A pool robot's filter basket has a large window at front and rear. This frame holds pleated filter cloth in each.

- The window is 169 mm high, 218 mm wide at the top and 209 mm at the bottom, in a wall 2 mm thick.
- The frame goes in from inside the basket, by hand and without tools, and must come out again for washing.
- Water flows outward. The pump is stopped when the pressure across the cloth reaches 2 kPa.
- The cloth has pleats 6 mm deep at 5 mm pitch, running upright, and is potted into the frame. It must not bulge outward.
- Measured from the wall's outer face, 9 mm is free inward and, at mid-height, 7 mm outward. At the top, a tab 12 mm wide on the basket's rim hangs over the middle of the window, 3 to 4 mm outside the wall and down to 14 mm below the window's top edge.
- Chlorinated water.
- 120,000 a year.

Since the water pushes outward, the frame seats itself if its flange lies inside the wall. The flange is 2 mm thick and overlaps the window by 2 mm all round. A rim passes through with 0.15 to 0.3 mm to spare, and four barbs, two on each upright side, catch about 0.5 mm of the wall outside. They only hold the frame when no water flows. Two thumb pads at the top help to push it out. Barbs that were square underneath would not slip back through the window under a push, so their undersides slope at 45°.

ABS suits a thin, flat lattice that must snap. Notches in the flange let the mould's core reach under the barbs, so no slides are needed.

Three upright bars and one cross bar back the pleats. The uprights are 4 mm wide. They run inward between the pleats, to the frame's inner edge, and stand 5 mm out in the middle, where bending peaks. There they are 11.5 mm deep. At 2 kPa, one bar carries a strip 54 mm wide over 168 mm: 0.108 × 168² / 8 = 380 N mm, or 4.3 MPa as a simple beam.

Stiffness, not strength, sets this depth. A bar that only stood outward, 6.2 mm deep, would be strong enough at 2 kPa, but too soft. With 2300 MPa for ABS and 4 × 6.2³ / 12 = 79 mm⁴, it would bend 5 × 0.108 × 168⁴ / (384 × 2300 × 79) = 6 mm. Its crown would then stand 12 mm out, where 7 mm is free, and the cloth would bulge with it. At 11.5 mm, a bar has 4 × 11.5³ / 12 = 507 mm⁴ and bends 1 mm, so its crown stands 6 mm out. Twice the pressure would use up the 7 mm, so the pump's cut-off matters. The cloth's designer is asked for four packs, one for each bay: about 50 mm wide for the middle two and 48 mm for the outer two.

CAD program (FreeCAD, mm):

```python
"""Long panel, lying flat: z = 0 is the wall's outer face, Z points outward, and Y runs up the wall from the flange's lower edge."""

import math
import FreeCAD as App
import Part
from FreeCAD import Vector

THIN = 2.0
DRAFT = 0.7
BASKET_TAPER = (3.5, 1, 1.5)  # rear, front, sides
PANEL_Z, LONG_PANEL_HALF = (45, 218), 111
PANEL_LAP = 2
PLEAT_DEPTH = 6
PANEL_RIM = -PANEL_LAP - 0.3  # outer face of the rim that passes the window
LONG_BELLY = 5
CROSS_BELLY = 4.2


def slope(degrees):
    return math.tan(math.radians(degrees))


def outline(corners, grow=0.0, z=0.0):
    """A closed wire through counterclockwise corners (x, y), moved outward by grow."""
    points = [Vector(x, y, z) for x, y in corners]
    tips = []
    for k, point in enumerate(points):
        come = (point - points[k - 1]).normalize()
        go = (points[(k + 1) % len(points)] - point).normalize()
        tips.append(point + Vector(come.y + go.y, -come.x - go.x, 0) * (grow / (1 + come.dot(go))))
    return Part.makePolygon(tips + tips[:1])


def prism(corners, z0, z1, draft=DRAFT, grow=0.0):
    """An outline at z0, drawn to z1 and narrowing by the draft on the way."""
    foot = outline(corners, grow, z0)
    if not draft:
        return Part.Face(foot).extrude(Vector(0, 0, z1 - z0))
    return Part.makeLoft([foot, outline(corners, grow - abs(z1 - z0) * slope(draft), z1)], True, True)


def block(x0, x1, y0, y1, z0, z1, draft=DRAFT):
    return prism([(x0, y0), (x1, y0), (x1, y1), (x0, y1)], z0, z1, draft)


def barb_places(corners):
    """Two on each upright side of a panel's rim, with X pointing outward."""
    a0, b0, b1, a1 = [Vector(x, y, 0) for x, y in corners]
    places = []
    for start, end in ((b0, b1), (a1, a0)):
        run = end - start
        turn = App.Rotation(Vector(0, 0, 1), math.degrees(math.atan2(-run.x, run.y)))
        for share in (0.25, 0.75):
            places.append(App.Placement(start + run * share, turn)
                          * App.Placement(Vector(PANEL_RIM, 0, 0), App.Rotation()))
    return places


def thumb_pad(u, tall):
    pad = prism([(u - 10, tall - 4), (u - 6, tall - 16), (u + 6, tall - 16), (u + 10, tall - 4)], 0, THIN, 0)
    lower = [e for e in pad.Edges if e.BoundBox.ZLength > 1 and e.BoundBox.YMax < tall - 15]
    return pad.makeFillet(5, lower)


bays = 4
belly = LONG_BELLY

tall = PANEL_Z[1] - PANEL_Z[0]
a1, b1 = -LONG_PANEL_HALF, LONG_PANEL_HALF
b0 = LONG_PANEL_HALF - tall * slope(BASKET_TAPER[2])
a0 = -b0
corners = [(a0, 0), (b0, 0), (b1, tall), (a1, tall)]
places = barb_places(corners)

bars = [(a0 + (b0 - a0) * k / bays, a1 + (b1 - a1) * k / bays) for k in range(1, bays)]
uprights = [[(u0 - 2, 3), (u0 + 2, 3), (u1 + 2, tall - 3), (u1 - 2, tall - 3)] for u0, u1 in bars]
lattice = [prism(upright, 0, belly, 1.5) for upright in uprights]
spines = [prism(upright, 0, -PLEAT_DEPTH - 0.5) for upright in uprights]  # stiffen the uprights, between the packs of pleats
lattice.append(block((a0 + a1) / 2 + 3, (b0 + b1) / 2 - 3, tall / 2 - 2.8, tall / 2 + 2.8, 0, CROSS_BELLY, draft=1.5))
roof = prism(corners, THIN, THIN + 4.3, 80, PANEL_RIM - 2).fuse(prism(corners, 0, THIN, 0))

# Its underside slopes at 45 degrees, so that a push frees the frame
profile = [(-1, -0.4), (-0.3, -0.4), (0.85, 0.75), (0.85, 0.85), (-0.1, THIN), (-1, THIN)]
barb = Part.Face(Part.makePolygon([Vector(x, -5, z) for x, z in profile + profile[:1]])).extrude(Vector(0, 10, 0))
barbs = [barb.transformed(place.toMatrix()) for place in places]

# In the flange, under the barbs
notch = block(-0.1, 4, -5.2, 5.2, 0.15, -10, draft=-DRAFT)
notches = [notch.transformed(place.toMatrix()) for place in places]

frame = prism(corners, -THIN, -2 * THIN, 0).multiFuse([
    prism(corners, -THIN, THIN, DRAFT, PANEL_RIM),
    prism(corners, -2 * THIN, -PLEAT_DEPTH - 0.5, 0, PANEL_RIM),
]).removeSplitter()
for tool in [prism(corners, 0, -PLEAT_DEPTH - 1, -DRAFT, PANEL_RIM - 1.8),
             prism(corners, 0, THIN + 1, 0, PANEL_RIM - 4)] + notches:
    frame = frame.cut(tool)
frame = frame.multiFuse([bar.common(roof) for bar in lattice] + spines + barbs).removeSplitter()

# Thumb pads
frame = frame.multiFuse([thumb_pad(u, tall) for _, u in (bars[0], bars[-1])]).removeSplitter()

result = frame
Part.show(result)
```
